In an arm joint, this ring holds the fixed spline of a strain wave reducer in line with the output bearing. Centres must agree within about 0.01 mm. z runs inward from the output face.

- Output bearing: outer ring 56 mm, z 10 to 18, to be clamped from behind. Its housing has the same bore and a 74 mm flange that ends at z 20.9.
- Lock ring, turning: 46 mm across, ends at z 21.5.
- Flexible cup, turning: 34.8 mm across, passes through the middle.
- Circular spline: 50 mm outside, z 26.5 to 32.5, six M3 screws on a 44 mm circle.
- Motor housing: 74 mm flange from z 28.5, to be centred on the spline.
- M3 screws run through all the flanges on a 66 mm circle: six from 30°, and three at 0, 120 and 240°. A 3 mm pin at 60° sets the angle.

Torque: 10 N m rated, 36 N m peak. 120 a year.

Two centring faces decide this ring, so it is turned, then drilled.

A 3 mm spigot enters the bearing housing's bore with 0.005 mm of play and presses on the outer ring. The flange starts at z 21, which leaves a 0.1 mm gap to the housing, so the screws always clamp the bearing and never just the flanges. On the other side a seat 2 mm deep centres the spline. The remaining 4 mm of the spline stand out and centre the motor housing. The seat has 0.005 mm of play too. IT6 alone is 0.016 mm or more at these sizes, so spigot and seat are each finish-turned to the measured bore or spline.

Between them a web from z 22 to 26.5 carries the spline's screws. It clears the lock ring by 0.5 mm, and its 37.6 mm hole clears the cup by more than 1 mm. That leaves 4.5 mm for the thread, of which a 10 mm screw fills 4 mm, so I choose 7075 over a softer alloy. At about 2.3 kN each the screws hold 6 x 2300 x 0.15 x 0.022 = 45.5 N m, above the peak.

The pin's hole is 2.98 mm, so the pin is pressed in here.

The model, in build123d:

```python
"""Small spline carrier."""

import math
from types import SimpleNamespace
from build123d import *

TRUE = 0.005
DOWEL_TIGHT = 2.98
LEAD = 0.5  # lead-in chamfer
CLEAR = {2: 2.4, 2.5: 2.9, 3: 3.4, 4: 4.5, 5: 5.5}
HUB_FLOOR = 8
ROLLER_Z, ROLLER_W = 10, 8
SPLIT_Z = 21
WEB_Z = 22
SPLINE_SEAT = 2
KEY_PIN_AT = 60
WALL_T = 7
SHIELD_T = 6
BALL_W = 5
BALL_FLANGE = (26, 1.1)
BALL_FLOAT = 0.1
BRAKE_T = 10
BOARD_T = 1.6
BOARD_GAP = 3
MAGNET_T = 1.2
MAGNET_GAP = 1.3
MAGNET_HUB_L = 3
MAGNET_HUB_LIP = (8, 0.5)
LID_T = 2.5
LID_ROOM = 15.5
BUS_PADS_AT = (0, 60, 144)
LEAD_BRIDGE_H = 5


def module(**sizes):
    """A module's sizes, and those that follow from its output bearing's bore (ring), its reducer and its motor."""
    m = SimpleNamespace(**sizes)
    m.hub_d, m.roller_od, m.core_d, m.tube_d, m.flange_d = m.ring + 5, m.ring + 16, m.ring + 10, m.ring + 18, m.ring + 34
    m.spline_pcd, m.flange_pcd, m.room_d, m.lid_thread = m.ring + 4, m.ring + 26, m.core_d + 1.2, m.core_d + 2
    m.seat_z = HUB_FLOOR + m.cup_l
    m.spline_z, m.wall_z = m.seat_z - m.spline_w, m.seat_z + WALL_T
    m.joint_z, m.ball_z = m.spline_z + SPLINE_SEAT, m.wall_z + BALL_FLANGE[1] - BALL_W
    m.stack_z = m.wall_z + 1 + m.winding
    m.shield_z = m.stack_z + m.stack + m.winding + 1
    m.brake_z = m.shield_z + SHIELD_T
    m.rear_z, m.back_z = m.brake_z - BALL_FLOAT - BALL_W, m.brake_z + BRAKE_T
    m.board_z, m.lid_z, m.cable_z = m.back_z + BOARD_GAP, m.back_z + LID_ROOM, m.back_z + 9.6
    m.shaft_end, m.magnet_z = m.board_z - MAGNET_GAP, m.board_z + BOARD_T + MAGNET_GAP
    m.liner_z, m.bridge_z = m.magnet_z + MAGNET_T + MAGNET_HUB_L, m.board_z + BOARD_T + LEAD_BRIDGE_H
    m.tube_end = m.liner_z - MAGNET_HUB_LIP[1]
    m.length, m.lid_d = m.lid_z + LID_T, m.lid_thread + 3
    return m


SMALL = module(size=14, ring=40, pilot_d=24, hub_bore=36.6, hub_pcd=32, screw=3, teeth_d=35.6, cup_l=24.5, spline_w=6, spline_screws=6, spline_screw_l=10, boss_d=23, boss_pcd=17, boss_screw=4, boss_dowel_pcd=18.5, cable_holes=BUS_PADS_AT[:2],
               stack=8, winding=4, gap_d=35, rotor_bore=26, rated=10, peak=36, speed=225)
DOWN = (Align.CENTER, Align.CENTER, Align.MAX)


def sin(degrees):
    return math.sin(math.radians(degrees))


def cos(degrees):
    return math.cos(math.radians(degrees))


def polar(r, degrees):
    return r * cos(degrees), r * sin(degrees)


def circle_of(pcd, count, start=0):
    return [polar(pcd / 2, start + 360 * k / count) for k in range(count)]


def top(z):
    """A face at that height which looks up."""
    return Pos(0, 0, z)


def holes(face, spots, d, depth, sink=0, bore=None):
    """Holes into a face, with a 90 degree countersink of that diameter or a counterbore (diameter, depth)."""
    with Locations(*[face * Pos(*spot) for spot in spots]):
        Cylinder(d / 2, depth, align=DOWN, mode=Mode.SUBTRACT)
        if sink:
            Cone(d / 4, sink / 2, (sink - d / 2) / 2, align=DOWN, mode=Mode.SUBTRACT)
        if bore:
            Cylinder(bore[0] / 2, bore[1], align=DOWN, mode=Mode.SUBTRACT)


def chamfered(outline):
    """An outline of (r, z) corners; a third number chamfers that corner."""
    points = []
    for before, here, after in zip([outline[-1], *outline], outline, [*outline[1:], outline[0]]):
        if len(here) == 2:
            points.append(here)
            continue
        for other in (before, after):
            share = here[2] / math.dist(here[:2], other[:2])
            points.append(tuple(a + (b - a) * share for a, b in zip(here[:2], other[:2])))
    return points


def spin(outline, mode=Mode.ADD):
    """Revolves an outline about z."""
    with BuildSketch(Plane.XZ) as half:
        Polygon(*chamfered(outline), align=None)
    revolve(half.sketch, Axis.Z, mode=mode)


def key_pin(m):
    return [polar(m.flange_pcd / 2, KEY_PIN_AT)]


def spline_carrier_outline(m):
    """Its spigot enters the bearing housing's bore and clamps the output bearing; its seat centres the circular spline."""
    nose, spigot, seat, way = ROLLER_Z + ROLLER_W, (m.roller_od - TRUE) / 2, (m.core_d + TRUE) / 2, m.teeth_d / 2 + 1
    return [(m.core_d / 2, nose, 0.3), (spigot, nose, LEAD), (spigot, SPLIT_Z), (m.flange_d / 2, SPLIT_Z), (m.flange_d / 2, m.joint_z, 0.3), (seat, m.joint_z, 0.2), (seat, m.spline_z),
            (way, m.spline_z), (way, WEB_Z), (m.core_d / 2, WEB_Z)]


m = SMALL

with BuildPart() as part:
    spin(spline_carrier_outline(m))
    face, thick = top(m.joint_z), m.joint_z - SPLIT_Z
    holes(face, circle_of(m.flange_pcd, 6, 30), CLEAR[m.screw], thick)
    holes(face, circle_of(m.flange_pcd, 3), CLEAR[3], thick)
    holes(face, key_pin(m), DOWEL_TIGHT, thick)
    holes(top(m.spline_z), circle_of(m.spline_pcd, m.spline_screws), 3, m.spline_z - WEB_Z)

result = part.part
```
